For the greased gearcase that is also the right swing arm of a robot vacuum:
- Job: close the case and carry the outer ends of its pins.
- Datum: wheel axle; x forward, y up; z outboard from the case's inboard face. Case mouth: z 13.2.
- Mouth: inside radius 21.4 round the axle, 12.4 round the motor at (52, 7).
- Gear pins: 2 across, ending at z 15, at (38.1, 12.5) and (24.3, −2.1). Gear hubs end at z 12.6.
- Axle stub: 7 across, up to z 15.
- Pivot pin: 4 across, at (58, −13); the cover's wall is at z 18.1 there.
- Spring peg: 3.7 across, at (44, 32), up to z 15; the spring pulls 12.3 N at z 8.
- Case bosses for 2.2 screws: (13.6, 21.9), (47, −10), (−24.5, 0).
- Worst side load on one gear pin here: about 20 N.
- Dust outside. 200,000 a year.

Gears mesh well only if both ends of their pins stay put, so this lid is a structural part. I mould it in 30% glass-filled nylon, which is stiff and tolerates grease.

The plate is 1.8 thick. Three arcs of rim, 3 deep, fit the case's mouth with 0.05 play. They enter before the pins reach their holes, so the lid is already in line when it meets them.

Each pin has a blind hole of 2.05 in a boss. At 20 N the pressure over the pin's 1.7 in the full bore is 20 / (2 × 1.7) = 5.9 MPa. Raised faces at z 12.8 leave 0.2 over the gears' hubs; with as much at the case's end, the gears have 0.4 of end play.

A hole of 7.2 lets the axle stub turn, but limits its tilt. Right through the lid, it would leave an open ring round the stub, 0.1 wide, and let dust into the grease. So the hole ends blind at z 15.3, 0.3 beyond the stub, under a cap 1.2 thick and 11 across; at z 16.5 that still clears the cover. The pivot boss runs out to z 17.9, 0.2 short of the cover, and keeps the arm from wandering sideways. A lug supports the far end of the spring peg, which would otherwise be a cantilever, and keeps the hook on it.

Every feature lies along the draw, so no slide is needed.

CAD program (FreeCAD, mm):

```python
"""Right arm lid."""

import math
import FreeCAD as App
import Part
from FreeCAD import Vector

DRAFT = 0.75
THIN = 1.8
PLAY = 0.2
SMALL_CLEAR = 2.4
CASE_X = 129
CASE_D = 13.2
GEAR_PIN = 2
PIN_L = 14
PIN_Z = 1
LEAD_IN = 0.5
RIM_DEPTH = 3
HUB_TOP = CASE_D - 0.6
WHEEL_GEARS = [(0.5, 12, 48), (0.6, 13, 54), (0.8, 12, 49)]  # module, pinion, wheel
WHEEL_MOTOR = (52, 7)
PIVOT = (58, -13)
PIVOT_D = 4
CASE_SCREWS = [(13.6, 21.9), (47, -10), (-24.5, 0)]
SPRING_PEG = (44, 32)
HOOD_X = (103, 149.5)
HOOD_WALL = 2.3


def polar(at, r, angle):
    return at[0] + r * math.cos(math.radians(angle)), at[1] + r * math.sin(math.radians(angle))


def heading(a, b):
    return math.degrees(math.atan2(b[1] - a[1], b[0] - a[0]))


def between(a, ra, b, rb):
    """The point at ra from a and rb from b, to the left of the line from a to b."""
    d = math.dist(a, b)
    return polar(a, ra, heading(a, b) + math.degrees(math.acos((ra * ra + d * d - rb * rb) / (2 * ra * d))))


def centres(module, pinion, wheel):
    return module * (pinion + wheel) / 2


ORIGIN = (0, 0)
WHEEL_GEAR_2 = polar(ORIGIN, centres(*WHEEL_GEARS[2]), -5)
WHEEL_GEAR_1 = between(WHEEL_GEAR_2, centres(*WHEEL_GEARS[1]), WHEEL_MOTOR, centres(*WHEEL_GEARS[0]))


def discs(d, places, z0, z1):
    return [Part.makeCylinder(d / 2, z1 - z0, Vector(*at, z0)) for at in places]


def hull_arcs(circles):
    """Of a band drawn anticlockwise round circles (centre, radius): each circle, and the angles between which the band lies on it."""
    normals = [heading(a, b) - math.degrees(math.acos((ra - rb) / math.dist(a, b))) for (a, ra), (b, rb) in zip(circles, circles[1:] + circles[:1])]
    return [(at, r, start, start + (end - start) % 360) for (at, r), start, end in zip(circles, normals[-1:] + normals, normals)]


def hull(circles, z0, z1):
    arcs = [[Vector(*polar(at, r, angle), z0) for angle in (start, (start + end) / 2, end)] for at, r, start, end in hull_arcs(circles)]
    edges = []
    for arc, following in zip(arcs, arcs[1:] + arcs[:1]):
        edges.append(Part.Arc(*arc).toShape())
        edges.append(Part.LineSegment(arc[2], following[0]).toShape())
    return Part.Face(Part.Wire(edges)).extrude(Vector(0, 0, z1 - z0))


def drafted(d, places, z0, z1, lean=DRAFT):
    """Discs of diameter d at z0, drawn to z1 and narrowing on the way."""
    r = d / 2 - (z1 - z0) * math.tan(math.radians(lean))
    return [Part.makeCone(d / 2, r, z1 - z0, Vector(*at, z0)) for at in places]


def add(shape, parts):
    return shape.multiFuse(parts).removeSplitter()


def holes(shape, d, places, z0, z1):
    for hole in discs(d, places, z0, z1):
        shape = shape.cut(hole)
    return shape


def pin_holes(shape, d, places, mouth, end, lead=LEAD_IN):
    """Blind holes that have their full bore d over their last 2.8 mm at most, after a lead-in."""
    taper = max(lead, end - mouth - 2.8)
    shape = holes(shape, d, places, mouth, end)
    for at in places:
        shape = shape.cut(Part.makeCone(d / 2 + lead, d / 2, taper, Vector(*at, mouth)))
    return shape


def lid_rims(circles, chosen, wall, z):
    """Arcs under a lid, with a lead-in, that locate it in its case; chosen: the circles of the outline at which no gear is in their way."""
    rims = []
    for at, r, start, end in (hull_arcs(circles)[k] for k in chosen):
        out, tip = r - wall - PLAY / 4, z - RIM_DEPTH
        profile = [(out, z), (out - 0.04, tip + 1.2), (out - LEAD_IN, tip), (out - 1.4, tip), (out - 1.5, z)]
        points = [Vector(*polar(at, x, start + 5), height) for x, height in profile]
        face = Part.Face(Part.makePolygon(points + points[:1]))
        rims.append(face.revolve(Vector(*at, 0), Vector(0, 0, 1), end - start - 10))
    return rims


def gearcase_lid(circles, pins, screws, rims):
    lid = hull(circles, CASE_D, CASE_D + THIN)
    lid = add(lid, lid_rims(circles, rims, 1.6, CASE_D))
    lid = add(lid, discs(5, pins, HUB_TOP + PLAY, CASE_D))
    lid = add(lid, drafted(5, pins, CASE_D + THIN, PIN_Z + PIN_L + 1.2))
    lid = pin_holes(lid, GEAR_PIN + 0.05, pins, HUB_TOP + PLAY, PIN_Z + PIN_L + 0.1)
    return holes(lid, SMALL_CLEAR, screws, CASE_D, CASE_D + THIN)


ARM_OUTLINE = [(CASE_SCREWS[2], 4), (ORIGIN, 23), (WHEEL_GEAR_2, 19.4), (PIVOT, 4.5), (WHEEL_MOTOR, 14), (WHEEL_GEAR_1, 15.2), (ORIGIN, 23)]
SPRING_LUG = [(SPRING_PEG, 3.4), (polar(WHEEL_GEAR_1, 11, 65), 4)]

lid = gearcase_lid(ARM_OUTLINE, [WHEEL_GEAR_1, WHEEL_GEAR_2], CASE_SCREWS, (1, 4, 6))
lid = add(lid, discs(11, [ORIGIN], HUB_TOP + PLAY, CASE_D))  # for the axle gear's stub
lid = add(lid, drafted(11, [ORIGIN], CASE_D + THIN, CASE_D + THIN + 1.5))  # cap that keeps dust out of the stub's hole
lid = holes(lid, 7 + PLAY, [ORIGIN], HUB_TOP, CASE_D + THIN + 0.3)
lid = add(lid, drafted(8, [PIVOT], CASE_D + THIN, HOOD_X[1] - HOOD_WALL - 0.3 - CASE_X))
lid = holes(lid, PIVOT_D + 0.15, [PIVOT], CASE_D, CASE_D + 6)
lid = add(lid, [hull(SPRING_LUG, CASE_D, CASE_D + THIN)])  # carries the far end of the spring's peg, and keeps the hook on it
lid = holes(lid, 3.8, [SPRING_PEG], CASE_D, CASE_D + THIN)

result = lid
Part.show(result)
```
